A machine controller hangs on two posts, with mains parts inside. Its upper part must close it and still come off for service while the box stays where it is. Heights are from the box's underside; x and y from its middle.

- The lower tray is 142 mm wide and 381 mm long outside, with its upper edges at 126 mm.
- End panels close both ends. Their flanges are 138 mm apart outside and their top is at 228 mm.
- The panels carry M4 nuts at y ±177.5: on top at x 45, and on the side x -69 at heights 145 and 205 mm.
- The posts touch the box's side at x 71.
- Wiring inside reaches up to 217 mm.
- The cover must be earthed.
- Indoors, with some dust.

The ends are closed already, so the lid is only a roof with two sides: one sheet with two bends. I laser-cut 2 mm 5052 and fold it to 143 mm outside, which gives 139 mm inside. A fold to the tray's 142 mm would give 138 mm inside, the panels' own width: that has no play, and powder of about 0.08 mm on each of the four meeting faces makes it some 0.3 mm too tight. With the extra millimetre, some 0.7 mm of play is left after powder coating. The lid then stands out 0.5 mm past the tray on each side, and would foul posts that touch the box. So I ask the designer of the box's mounting for a 1 mm washer between the box and the post on each mounting screw; a centred lid then clears the posts by 0.5 mm. The side screws draw the lid toward the posts by half its play, 0.35 mm, which still leaves 0.15 mm. The sides are 103.5 mm deep and end 0.5 mm above the tray, so the lid always lands on the panels and never on the tray's edge.

Nobody can reach a screw on the posts' side. All six are on top or on the free side, and the lid lifts straight up.

The screw holes are 5 mm for M4, half a millimetre of play all round, because they lie across a bend from the nuts they meet.

Powder coating insulates, so the side has a 4 mm hole for a pressed-in earth stud, in a patch masked from the powder.

CAD program (FreeCAD, mm):

```python
"""Controller lid."""

import math

import FreeCAD as App
import Part
from FreeCAD import Vector

PX = Vector(1, 0, 0)
UP = Vector(0, 0, 1)
ACROSS_BENDS = {3: 3.8, 4: 5}


def grid(xs, ys, zs):
    return [Vector(x, y, z) for x in xs for y in ys for z in zs]


def pair(half, middle=0):
    return [middle - half, middle + half]


BOX_W, BOX_L, BOX_T, BOX_SEAM = 142, 381, 2, 126
BOX_H = 230
PANEL_SCREW = 13
LID_SCREWS = (145, 205)
BOX_TOP_SCREW = 45
BOX_SCREW_Y = pair(BOX_L / 2 - PANEL_SCREW)
LID_W = BOX_W + 1  # play and powder over the end panels; 1 mm washers hold the box off the posts
LID_H = BOX_H - BOX_SEAM - 0.5
LID_HOLES = dict(  # the lid lies on its back; at, way, d, depth
    top=(grid([BOX_TOP_SCREW], BOX_SCREW_Y, [0]), UP, ACROSS_BENDS[4], BOX_T),
    side=(grid([-LID_W / 2], BOX_SCREW_Y, [BOX_H - z for z in LID_SCREWS]), PX, ACROSS_BENDS[4], BOX_T),
    earth=([Vector(-LID_W / 2, -100, 80)], PX, 4, BOX_T))


def drill(shape, table):
    """Cuts a table of holes into the part being built."""
    return shape.cut([Part.makeCylinder(d / 2, depth, p, way)
                      for at, way, d, depth in table.values() for p in at])


def channel(width, height, t, y):
    """The section of a sheet bent to a U with an inner radius of t, standing on its back."""
    w = width / 2
    bend = w - 2 * t  # x of the bend's centre, which is 2 * t up

    def line(x1, z1, x2, z2):
        return Part.makeLine(Vector(x1, y, z1), Vector(x2, y, z2))

    def arc(side, r):
        s = r * math.sqrt(0.5)
        return Part.Arc(Vector(side * (bend + r), y, 2 * t),
                        Vector(side * (bend + s), y, 2 * t - s),
                        Vector(side * bend, y, 2 * t - r)).toShape()

    return Part.Face(Part.Wire([
        line(-w, height, -w, 2 * t),
        arc(-1, 2 * t),
        line(-bend, 0, bend, 0),
        arc(1, 2 * t),
        line(w, 2 * t, w, height),
        line(w, height, w - t, height),
        line(w - t, height, w - t, 2 * t),
        arc(1, t),
        line(bend, t, -bend, t),
        arc(-1, t),
        line(-w + t, 2 * t, -w + t, height),
        line(-w + t, height, -w, height),
    ]))


lid = channel(LID_W, LID_H, BOX_T, -BOX_L / 2).extrude(Vector(0, BOX_L, 0))
lid = drill(lid, LID_HOLES)

result = lid
Part.show(result)
```
